The lid of a metal desk-top head must let a 2.4 GHz antenna through and guide a flush push button, for 1,000 heads a year. It lies in a rebate 49.8 × 39.3 mm with 3.4 mm corner radii, 1.5 mm deep, on a ledge that leaves a 45.8 × 35.3 mm opening; from the cube's upright axis the rebate's middle is at y 3.75, the antenna (23 × 7 mm, on soft foam) is at y 1.5, 0.1 mm below the ledge's face, and the button is at x −17.3, y −4.4. The button has an 8 mm head 1.5 mm thick and a 3.9 mm stem with a 6 mm clip that bears upward 6.4 mm below the lid's top, and it must stop after 0.9 mm however hard it's pressed, while a hand may lean on the lid's middle with 50 N.

Radio and impact both point to plastic; polycarbonate, moulded in black, is tough enough for a leaning hand. The plate fills the rebate's 1.5 mm depth with 0.1 mm clear a side, and its edge has 1 degree of draft.

Under 50 N it sags about 0.155 × 50 × 35.3²/(2300 × 1.5³) = 1.2 mm. The antenna's foam gives way, so a rib there would only take the antenna's place.

The button sits in a well 8.4 mm across and 2.4 mm deep. With a 1.5 mm head, that leaves the 0.9 mm stroke, and the floor takes any harder press. A bevelled dish round the mouth lets the fingertip follow the button down.

Below the floor a 4.1 mm bore guides the stem for 4 mm, and its end is the clip's stop. The walls round well and bore are 1.1 mm, and the well's boss just passes the opening. Everything pulls straight up or down, so the tool needs no slides.

The part in build123d (millimetres):

```python
"""Top cover. Plastic, as the antenna's window in the metal head; it guides and stops the button. z = 0 on the ledge."""

import math
from build123d import *

HEAD_W = 53
FRONT_Y = -17.5
REAR_Y = 25
CORNER_R = 5
COVER_T, RIM = 1.5, 1.6  # the plastic top cover, let in flush inside the rim
LEAD_IN = 0.3
PLATE_PLAY = 0.1
DRAFT = 1
ROOT_R = 0.3
BUTTON_AT, BUTTON_D, BUTTON_T = (-17.3, -4.4), 8, 1.5
BUTTON_STROKE = 0.9
PLUNGER_D, PLUNGER_PLAY = 3.9, 0.2
BUTTON_GAP, BUTTON_DISH, GUIDE_WALL, GUIDE_L = 0.2, 0.5, 1.1, 4
HEAD_Y, HEAD_L = (FRONT_Y + REAR_Y) / 2, REAR_Y - FRONT_Y
BUTTON_WELL = BUTTON_T + BUTTON_STROKE
CLIP_DEPTH = BUTTON_WELL + GUIDE_L  # end of the guide, below the top
UP = (Align.CENTER, Align.CENTER, Align.MIN)


def turned(*profile):
    """A piece turned about z, from its (radius, z) corners."""
    with BuildPart() as piece:
        with BuildSketch(Plane.XZ):
            with BuildLine():
                Polyline(*profile, close=True)
            make_face()
        revolve(axis=Axis.Z)
    return piece.part


def drafted(outline, wide, narrow, angle=DRAFT):
    """A moulded feature: the outline at height wide, narrowing toward height narrow."""
    with BuildPart() as feature:
        extrude(outline.sketch, amount=abs(narrow - wide), dir=(0, 0, 1), taper=angle)
        if narrow < wide:
            mirror(about=Plane.XY, mode=Mode.REPLACE)
    return Pos(0, 0, wide) * feature.part


def cones(d, places, wide, narrow, angle=DRAFT):
    """Round moulded features: d across at height wide, narrowing toward height narrow."""
    height = abs(narrow - wide)
    with BuildPart() as features:
        with Locations(*[Location((x, y, wide), (180 * (narrow < wide), 0, 0)) for x, y in places]):
            Cone(d / 2, d / 2 - height * math.tan(math.radians(angle)), height, align=UP)
    return features.part


def roots(piece, z, d):
    """The circles, d across, in which bosses meet the face at height z."""
    return [edge for edge in piece.edges().filter_by(GeomType.CIRCLE).filter_by_position(Axis.Z, z, z) if math.isclose(2 * edge.radius, d)]


def make_button_well():
    """The room that the plunger takes in the top cover."""
    well, bore, floor = BUTTON_D / 2 + BUTTON_GAP, (PLUNGER_D + PLUNGER_PLAY) / 2, COVER_T - BUTTON_WELL
    mouth = well + (BUTTON_WELL - BUTTON_DISH) * math.tan(math.radians(DRAFT))
    with BuildPart() as room:
        with Locations(BUTTON_AT):
            add(turned((0, floor - GUIDE_L), (bore, floor - GUIDE_L), (bore, floor - LEAD_IN), (bore + LEAD_IN, floor), (well, floor),
                       (mouth, COVER_T - BUTTON_DISH), (mouth + BUTTON_DISH, COVER_T), (0, COVER_T)))
    return room.part


inset, base = RIM + PLATE_PLAY, COVER_T - BUTTON_WELL - GUIDE_WALL
with BuildSketch() as outline:
    with Locations((0, HEAD_Y)):
        RectangleRounded(HEAD_W - 2 * inset, HEAD_L - 2 * inset, CORNER_R - inset)
with BuildPart() as cover:
    add(drafted(outline, 0, COVER_T))
    add(cones(BUTTON_D + 2 * (BUTTON_GAP + GUIDE_WALL), [BUTTON_AT], 0, base))
    guide = PLUNGER_D + PLUNGER_PLAY + 2 * GUIDE_WALL
    add(cones(guide, [BUTTON_AT], base, COVER_T - CLIP_DEPTH))
    fillet(roots(cover, base, guide), ROOT_R)
    add(make_button_well(), mode=Mode.SUBTRACT)

result = cover.part
```
